A bright trim ring is wanted for the black front of a grinder's handwheel, three to a machine and 900 a year. It lies on a flat floor round the wheel's hub, which is 46 mm across at the floor and ends 2.5 mm above it, and the floor stays flat out to 74 mm diameter before it rises to the rim. The ring turns with the wheel and carries no load, but it is touched by hands, covered with grinding dust and wiped clean, and it must stay below the end of the hub.

With no load to carry, the ring can be thin sheet: 0.8 mm aluminium, which lies 1.7 mm below the end of the hub. It is a plain flat shape, so a laser cuts it without a die, and tumbling takes off the sharp edges that fingers would find. Anodising keeps the surface bright under hands and cleaning cloths.

The bore of 46.5 mm leaves 0.25 mm all round the hub, enough to centre the ring by eye. The outside of 71 mm stops 1.5 mm short of where the floor rises, so the ring lies flat and doesn't rock. It is glued down, which needs no holes in ring or wheel.

The model, in OpenSCAD:

```openscad
// Handwheel ring.

$fn = 192;

SCALE_T = 0.8;

bore = 46.5;
d = 71;
length = SCALE_T;

eps = 0.01;

difference() {
    cylinder(d = d, h = length);
    translate([0, 0, -eps])
        cylinder(d = bore, h = length + 2 * eps);
}
```
